From the top of the pump head, resist goes to a replaceable filter outside the case. We need the tube between them, 800 a year.

Origin: root of the head's nose, which points straight up (z). The filter's nose has its root at x = 29.5, y = 4.5, z = 25.8 mm and points back along -x. Between them a wall stands at x = 15.5 to 17 mm, with a round-ended opening from y = -18 to 20 and z = 9.3 to 75.3 mm.

Both noses are 5 mm in diameter and 6 mm long, then taper at 45°. Their M8 nuts reach from 7.5 mm behind the root to 9 mm beyond. The head's nut must draw back clear of its thread while the tube is fitted; the filter's nut stays on the tube when the filter is changed.

Flow is up to 4 ml/s at 50 cP, driven by 0.15 MPa; the line must hold 0.3. Bubbles must be carried on to the filter. Resist and PGMEA may touch no metal or rubber.

The tube climbs from the head and then runs level to the filter. It has no hump in which a bubble could stay.

It is 4 x 3 mm PFA, heat-bent, so nothing but fluoropolymer is wetted. At 4 ml/s and 50 cP, its 52 mm lose about 5.2 kPa of the 150 that drive the flow.

The first bend has a radius of 9 mm and begins 16.8 mm above the head's nose root. The nut ends at 9 mm, so it can draw back 7.8 mm, just more than the 7.5 that frees it from the thread. The level part first slants by 16° to make up the 4.5 mm offset. It then turns parallel to x, so the flare meets the filter's nose squarely. Its last 12 mm are straight, which keeps the seated nut clear of the bend.

Both ends are flared to 5 mm inside after the nuts are on, so the filter's nut can't be lost during a change.

The part in CadQuery (millimetres):

```python
"""Feed tube."""

import cadquery as cq

INLET = (-1, 42)
TUBE_D, TUBE_WALL, TUBE_BEND = 4, 0.5, 9
NOSE_D = 5
FLARE = 6
FLARE_CONE = 1
FLARE_WALL = 0.4  # flaring thins the tube, which shrinks back tight on its nose
NUT_BACK = 7.5
TAKE_UP = 0.2
NOSE_REACH = NUT_BACK + TAKE_UP  # from the pump head's top face to the root of its nose
HEAD_X = 106
HEAD_Z = 65
HEAD_TOP = 44
FEED_END = (3.5, 142.5)
FEED_TUBE = [(HEAD_X, INLET[0], HEAD_Z + HEAD_TOP + NOSE_REACH), (HEAD_X, INLET[0], FEED_END[1]), (122, *FEED_END), (135.5, *FEED_END)]

points = [cq.Vector(*at) - cq.Vector(*FEED_TUBE[0]) for at in FEED_TUBE]
bore, cone = TUBE_D / 2 - TUBE_WALL, FLARE + FLARE_CONE
flare = (
    cq.Workplane("XZ")
    .polyline([(NOSE_D / 2, 0), (NOSE_D / 2 + FLARE_WALL, 0), (NOSE_D / 2 + FLARE_WALL, FLARE),
               (TUBE_D / 2, cone), (bore, cone), (NOSE_D / 2, FLARE)])
    .close()
    .revolve(360, (0, 0, 0), (0, 1, 0))
)
necks = [points[0] + cq.Vector(0, 0, cone), points[-1] - cq.Vector(cone, 0, 0)]
path = cq.Wire.makePolygon([necks[0], *points[1:-1], necks[1]]).fillet(TUBE_BEND)
part = (
    cq.Workplane("XY", origin=necks[0].toTuple())
    .circle(TUBE_D / 2)
    .circle(bore)
    .sweep(path)
    .union(flare)
    .union(flare.rotate((0, 0, 0), (0, 1, 0), -90).translate(points[-1]))
)

result = part
```
